Each of a sheet lifter's main suction cups hangs on a sliding rod, which lets it follow an uneven stack and also brings it its vacuum. Design the rod.

Heights are from the cup's top face, with the cup hanging.
- Cup: internal thread M14 x 1.5, 18 mm deep.
- Guide: underside at 65 mm, top at 135 mm, with a throat of 14.5 mm and two plain bushes of 14 mm bore.
- Travel: 40 mm up, ended by the rod against the guide's underside.
- A head with an M12 x 1.5 thread, 24 mm high, screws on and rests on the guide's top. A hose valve takes the upper 7 mm of its thread.
- A coil spring, 17.4 mm inside, surrounds the rod below the guide.
- A cup must be changed with hand spanners, without turning the rod in its head.
- Load: 1530 N pull. Oil mist, no greasing. 720 a year.

Vacuum has to pass through a rod that also slides dry in plain bushes. It is turned from S355 precision tube with a 6 mm bore, then the shank is ground and hard chromed. It measures 13.92 mm before the chrome and 13.96 after, in 14 mm bushes.

Below, the rod is 16 mm thick up to a height of 25 mm. That shoulder passes inside the spring but not through the 14.5 mm throat, so it ends the travel after 65 - 25 = 40 mm. Two flats, 14 mm apart, are milled in this thicker part for the spanner.

The foot has 17 mm of M14 x 1.5. At 135 mm the shank steps down to 15 mm of M12 x 1.5, so the head seats on a shoulder. That leaves 2 mm below the valve.

The thread relief at the top is the weakest place: 9.8 mm outside and 6 mm inside leave 47 mm², and 1530 N makes 32 MPa.

The part in build123d (millimetres):

```python
"""Stem. Hollow: the vacuum passes down it, and thread sealant locks and seals both ends. Its shoulder ends the float under the guide."""

from build123d import *

BEAM = 80
BEAM_Z = 265
BEAM_LOW = BEAM_Z - BEAM / 2
TUBE = 50
SADDLE_T = 6
ARM_TOP = BEAM_LOW - SADDLE_T
ARM_LOW = ARM_TOP - TUBE
SLEEVE_WALL = 4
SLEEVE_LOW = ARM_LOW - SLEEVE_WALL
LUG_T = 12
LUG_Z = SLEEVE_LOW - LUG_T
RELIEF = 3
GUIDE_HEX = 8
GUIDE_H = 70
GUIDE_Z = LUG_Z - GUIDE_HEX
FLOAT = 40
STEM_Z, STEM_D, STEM_STOP_D, STEM_BORE = 80, 13.92, 16, 6  # 13.96 with its chrome
STEM_L, STEM_STOP = GUIDE_Z + GUIDE_H - STEM_Z, GUIDE_Z - FLOAT - STEM_Z
FOOT_THREAD, FOOT_L, TOP_THREAD, TOP_L = 14, 17, 12, 15
STEM_AF, STEM_FLAT, STEM_FLAT_Z = 14, 12, 9  # spanner flats that hold the stem while a cup is changed


def outline(points, radius=0, plane=Plane.XY):
    """A polygon, its corners rounded."""
    area = sum(a[0] * b[1] - a[1] * b[0] for a, b in zip(points, points[1:] + points[:1]))
    with BuildSketch(plane) as sketch:
        Polygon(*(points if area > 0 else points[::-1]), align=None)
        if radius:
            fillet(sketch.vertices(), radius)
    return sketch.sketch


def half_section(points):
    """Radius and height, to be revolved about z."""
    return outline(points, plane=Plane.XZ)


def threaded_end(d, shoulder, length, way):
    """Outline of a fine thread, from its shoulder through the relief to the chamfered tip."""
    r, root = d / 2, d / 2 - 1.1
    return [(root, shoulder), (root, shoulder + way * RELIEF), (r, shoulder + way * RELIEF), (r, shoulder + way * (length - 1)), (r - 1, shoulder + way * length)]


STEM_TOP = [(STEM_STOP_D / 2, STEM_STOP), (STEM_D / 2, STEM_STOP), (STEM_D / 2, STEM_L - 0.3), (STEM_D / 2 - 0.3, STEM_L), *threaded_end(TOP_THREAD, STEM_L, TOP_L, 1)]
STEM_FOOT = threaded_end(FOOT_THREAD, 0, FOOT_L, -1)

with BuildPart() as stem:
    revolve(half_section([(STEM_BORE / 2, -FOOT_L), *STEM_FOOT[::-1], (STEM_STOP_D / 2, 0), *STEM_TOP, (STEM_BORE / 2, STEM_L + TOP_L)]), Axis.Z)
    with Locations((0, 0, STEM_FLAT_Z)):
        with PolarLocations(STEM_AF / 2, 2):
            Box(STEM_STOP_D, STEM_STOP_D, STEM_FLAT, align=(Align.MIN, Align.CENTER, Align.CENTER), mode=Mode.SUBTRACT)

result = stem.part
```
